This slide carries the four moving contact bridges of a 63 A contactor 8 mm rearward when the magnet closes; 1,000 are needed a year, for air at 54 °C. In mm forward of the rear face of the housing's deck, contactor open: the armature's back, 22 wide, lies at -3 and its 4 mm cross pin at -8.5; the bridges, at 23.5 pitch, 2.5 thick with 12 waists between 14.5 ears, rest at 15.5 under 8 mm springs 14 long, which yield 2.5 more at 15 N; up to two auxiliary plungers snap into the front edge at 40.5, 5.5 and 35.5 left of centre, on prongs 2.9 wide with 3.8 barbs 4.8 deep. Deck and cover guide it in openings 89.8 x 9.8, the deck stops it when open, and on either flank a 5.6 wide interlock pawl, 45 from centre at -3, must block 30 N.

All four bridges must travel together in a narrow slot, so one moulding in flame-retardant PA6-GF30 carries them and insulates pole from pole. Its plate, 89.5 x 9.5 mm, leaves about 0.15 mm a side in the openings. Each window is 12.3 mm wide where the bridge's waist slides and 14.9 mm further forward, where the ears can pass during assembly. A flange 16 mm across cannot pass the deck and so forms the open stop. Lugs at both its ends let the same part work on either side of the interlock. Two 3 mm cheeks straddle the armature and hold its pin against 4 x 15 = 60 N from the springs. The sockets' 3 mm necks trap the plungers' barbs. The mould parts in the middle plane, so windows, sockets and pockets need no slides; only the pin's bores do. The pockets leave a 2.5 mm web, which avoids thick sections that would sink.

The part in CadQuery (millimetres):

```python
"""Contact carrier. z points forward, and the rear face of the housing's deck lies at z = 75."""

import math
import cadquery as cq

DRAFT = 0.5
MAIN_CLAMP_T = 2
CONTACTOR_W = 96
POLE_PITCH = 23.5
POLES = [POLE_PITCH * (n - 1.5) for n in range(4)]
DECK = 75
DECK_TOP = 77.5
STROKE, CONTACT_GAP = 8, 5.5
CORE_STACK = 22
POLE_FACE = 35
ARMATURE_LEG = 18
ARMATURE_BACK = 11
ARMATURE_TOP = POLE_FACE + STROKE + ARMATURE_LEG + ARMATURE_BACK
ARMATURE_PIN = 4
ARMATURE_PIN_Z = ARMATURE_TOP - ARMATURE_BACK / 2
CONTACT_SPRING_FITTED = 14
CONTACT_W = 12
CONTACT_T = 2.5
TIP_T = 1.5
CONTACT_Z = DECK_TOP + MAIN_CLAMP_T
BRIDGE_Z = CONTACT_Z + CONTACT_T + 2 * TIP_T + CONTACT_GAP
BRIDGE_EARS = 14.5
CARRIER_W, CARRIER_T, CARRIER_TOP = 89.5, 9.5, 115.5
FORK_T, FORK_BORE, COUPLING_W, COUPLING_NECK, COUPLING_DEPTH = 3, ARMATURE_PIN, 3, 4.5, 6.5
PAWL_T = 5.6
TWIN_AUX_X = -5.5
SINGLE_AUX_X = -35.5
SIDES = (1, -1)


def pad(x0, x1, z0, z1, reach):
    """A block from the parting plane to y = reach, narrowed by the draft on its way out."""
    return (
        cq.Workplane("ZX", origin=((x0 + x1) / 2, 0, (z0 + z1) / 2))
        .rect(abs(z1 - z0), abs(x1 - x0))
        .extrude(reach, taper=DRAFT)
    )


def opening(x0, x1, z0, z1, reach):
    """A cutter from y = reach to the parting plane, where it has its nominal size."""
    grow = 2 * reach * math.tan(math.radians(DRAFT))
    return (
        cq.Workplane("XZ", origin=((x0 + x1) / 2, reach, (z0 + z1) / 2))
        .rect(abs(x1 - x0) + grow, abs(z1 - z0) + grow)
        .extrude(reach, taper=DRAFT)
    )


def pocket(x0, x1, z0, z1, start, end):
    """A cutter with rounded corners and a rounded floor, from y = start in to y = end."""
    profile = cq.Sketch().rect(x1 - x0, z1 - z0).vertices().fillet(0.8)
    return (
        cq.Workplane("XZ", origin=((x0 + x1) / 2, start, (z0 + z1) / 2))
        .placeSketch(profile)
        .extrude(start - end, taper=1)
        .faces("<Y")
        .edges()
        .fillet(0.6)
    )


def make_carrier():
    """Carries the bridges in four windows. Its flange stops under the deck; its front edge shows in the cover."""
    half, t, roof = CARRIER_W / 2, CARRIER_T / 2, BRIDGE_Z + CONTACT_T + CONTACT_SPRING_FITTED
    waist, ears, cheek = CONTACT_W / 2 + 0.15, BRIDGE_EARS / 2 + 0.2, CORE_STACK / 2 + 0.1

    # One half, on the +y side of the parting plane
    carrier = pad(-half, half, ARMATURE_TOP + 1, CARRIER_TOP, t)
    carrier = carrier.union(pad(-half, half, ARMATURE_TOP, DECK, 8))
    carrier = carrier.union(
        pad(0.5 - CONTACTOR_W / 2, CONTACTOR_W / 2 - 0.5, ARMATURE_TOP, DECK, PAWL_T / 2 + 0.2)
    )  # lugs for the interlock

    # Pockets; the upper row leaves solid ribs around the sockets
    rib = COUPLING_W / 2 + 2.5
    upper = [
        (2.5 - half, SINGLE_AUX_X - rib),
        (SINGLE_AUX_X + rib, POLES[0] + 9.5),
        (POLES[1] - 9.5, TWIN_AUX_X - rib),
        (POLES[2] - 9.5, POLES[2] + 9.5),
        (POLES[3] - 9.5, half - 2.5),
    ]
    pockets = [(max(x - 10.5, 2.5 - half), min(x + 10.5, half - 2.5), DECK + 0.5, BRIDGE_Z - 2.5) for x in POLES]
    pockets += [(x0, x1, roof + 2, CARRIER_TOP - 2.5) for x0, x1 in upper]
    pockets += [(x - 1.6, x + 1.6, BRIDGE_Z, roof) for x in (-POLE_PITCH, 0, POLE_PITCH)]
    for bounds in pockets:
        carrier = carrier.cut(pocket(*bounds, t, 1.25))

    # Windows, wider above for the ears of the bridges
    for x in POLES:
        carrier = carrier.cut(opening(x - waist, x + waist, BRIDGE_Z, BRIDGE_Z + 8, t))
        carrier = carrier.cut(opening(x - ears, x + ears, BRIDGE_Z + 6, roof, t))

    # Fork for the armature
    for side in SIDES:
        carrier = carrier.union(
            pad(side * cheek, side * (cheek + FORK_T), ARMATURE_TOP + 1, ARMATURE_PIN_Z - 4.5, 6)
        )

    # Sockets by which it drives the auxiliary blocks
    neck, foot = COUPLING_W / 2, COUPLING_W / 2 + 0.6
    for x in (TWIN_AUX_X, SINGLE_AUX_X):
        carrier = carrier.cut(opening(x - neck, x + neck, CARRIER_TOP - COUPLING_NECK - 1, CARRIER_TOP + 1, t))
        carrier = carrier.cut(
            opening(x - foot, x + foot, CARRIER_TOP - COUPLING_DEPTH, CARRIER_TOP - COUPLING_NECK, t)
        )

    carrier = carrier.mirror("XZ", union=True)

    # Spring seats under the window roofs
    seat_h = 1.6
    for x in POLES:
        seat = cq.Solid.makeCone(
            3,
            3 - seat_h * math.tan(math.radians(15)),
            seat_h,
            pnt=cq.Vector(x, 0, roof + 0.4),
            dir=cq.Vector(0, 0, -1),
        )
        carrier = carrier.union(cq.Workplane(obj=seat))

    # Bore for the armature pin
    bore = cq.Workplane("YZ", origin=(0, 0, ARMATURE_PIN_Z)).circle(FORK_BORE / 2).extrude(half, both=True)
    carrier = carrier.cut(bore)

    # Notches in the front edge
    notches = (
        cq.Workplane("XY", origin=(0, 0, CARRIER_TOP - 3))
        .rarray(2 * (POLE_PITCH + 1), 2 * t, 2, 2)
        .rect(6, 3.6)
        .extrude(3)
    )
    return carrier.cut(notches)


result = make_carrier()
```
